Between a robot's tool flange and a pneumatic tool changer, three 6 mm hoses and two 6.2 mm cables come down the axis and have to get out sideways. The part that makes room for them also carries the load: 160 kg, doubled in a hard stop, and 1,220 N m about the axis at the flange drive's peak. The flange follows ISO 9409-1-125-6-M10, with six M10 threads on a 125 mm circle, an 80 mm pilot bore 8 mm deep, and a 10 mm dowel hole on the same circle, midway between two threads. The changer has a 70 mm spigot 4 mm high. Six M8 screws come up through it on a 100 mm circle, one of them in line with the dowel. Mass counts at the end of the arm. The hall is damp, and 400 are built a year.

I make it a thick ring of 6061-T6, 150 mm across and 85 mm high, turned from hollow bar and anodised.

The 70 mm bore lets the lines down and centres the changer's spigot at its lower end. A collar of 79.94 mm, 5 mm high, centres the ring in the flange. A round window of 42 mm, 36 mm below the flange, lets the lines out, with room to bend. It sits opposite the dowel, between two M10 holes, and leaves almost 5 mm of metal to each. The 28 mm under it hold the changer's M8 threads, 17 mm deep.

The M10 screws pass the full height, with their heads sunk 11 mm so that the changer seats flat. At 1,220 N m each carries 1,220 / 0.0625 / 6 = 3,250 N, and each M8 4,070 N, which the clamped faces have to hold by friction. At a coefficient of 0.15, an M10 tightened to 27 kN holds 4,050 N, with the dowel behind it. An M8 can be tightened to only about 18 kN before its head sinks into the changer's aluminium, and holds 2,700 N. That is a third too little, and the changer has no dowel: face to face with the ring, it would slip round at the drive's peak. So I put a diamond-coated friction shim, 0.1 mm thick and cut to the changer's face, between the two; it at least doubles the friction, to 5,400 N at each M8, a third more than the joint needs. The dowel hole is reamed to H7 and sets the angle.

The part in CadQuery (millimetres):

```python
"""Tool adapter."""

import math
import cadquery as cq

LEAD_IN = 0.8
DRILL_POINT = 118

TOOL_PILOT = 80
ADAPTER_H = 85
OUTSIDE_R = 150 / 2
PILOT_R = (TOOL_PILOT - 0.06) / 2
PILOT_TOP = 5
BORE_R = 70 / 2


def drill_point(d):
    """The height of the cone that a drill leaves."""
    return d / 2 / math.tan(math.radians(DRILL_POINT / 2))


# turned body, with a lead-in at each proud edge
body = (
    cq.Workplane("XZ")
    .polyline([
        (BORE_R + LEAD_IN, -ADAPTER_H),
        (OUTSIDE_R - LEAD_IN, -ADAPTER_H),
        (OUTSIDE_R, -ADAPTER_H + LEAD_IN),
        (OUTSIDE_R, -LEAD_IN),
        (OUTSIDE_R - LEAD_IN, 0),
        (PILOT_R, 0),
        (PILOT_R, PILOT_TOP - LEAD_IN),
        (PILOT_R - LEAD_IN, PILOT_TOP),
        (BORE_R + LEAD_IN, PILOT_TOP),
        (BORE_R, PILOT_TOP - LEAD_IN),
        (BORE_R, -ADAPTER_H + LEAD_IN),
    ])
    .close()
    .revolve(360, (0, 0, 0), (0, 1, 0))
)

# tool screws: M10 clearance holes, heads sunk from below
tool_screws = (
    cq.Workplane("XY", origin=(0, 0, -ADAPTER_H - 1))
    .polarArray(125 / 2, 30, 360, 6)
    .circle(11 / 2)
    .extrude(ADAPTER_H + 2)
)
screw_heads = (
    cq.Workplane("XY", origin=(0, 0, -ADAPTER_H - 1))
    .polarArray(125 / 2, 30, 360, 6)
    .circle(18 / 2)
    .extrude(11 + 1)
)

# changer screws: M8, 17 of thread, tapped from below
THREAD = 17
TAP_DRILL = 6.8
TAP_DEPTH = THREAD + 3 * 1.25
tapped_hole = (
    cq.Workplane("XZ")
    .polyline([
        (0, -1),
        (8 / 2, -1),
        (8 / 2, THREAD),
        (TAP_DRILL / 2, THREAD),
        (TAP_DRILL / 2, TAP_DEPTH),
        (0, TAP_DEPTH + drill_point(TAP_DRILL)),
    ])
    .close()
    .revolve(360, (0, 0, 0), (0, 1, 0))
    .val()
)
changer_screws = (
    cq.Workplane("XY", origin=(0, 0, -ADAPTER_H))
    .polarArray(100 / 2, 0, 360, 6)
    .eachpoint(lambda loc: tapped_hole.moved(loc), True)
)

# reamed hole for the tool dowel
tool_dowel = (
    cq.Workplane("XZ")
    .polyline([(0, 1), (10 / 2, 1), (10 / 2, -14), (0, -14 - drill_point(10))])
    .close()
    .revolve(360, (0, 0, 0), (0, 1, 0))
    .translate((62.5, 0, 0))
)

# window through the wall into the bore
window = cq.Workplane("YZ", origin=(-83, 0, -36)).circle(42 / 2).extrude(58)

result = (
    body.cut(tool_screws)
    .cut(screw_heads)
    .cut(changer_screws)
    .cut(tool_dowel)
    .cut(window)
)
```
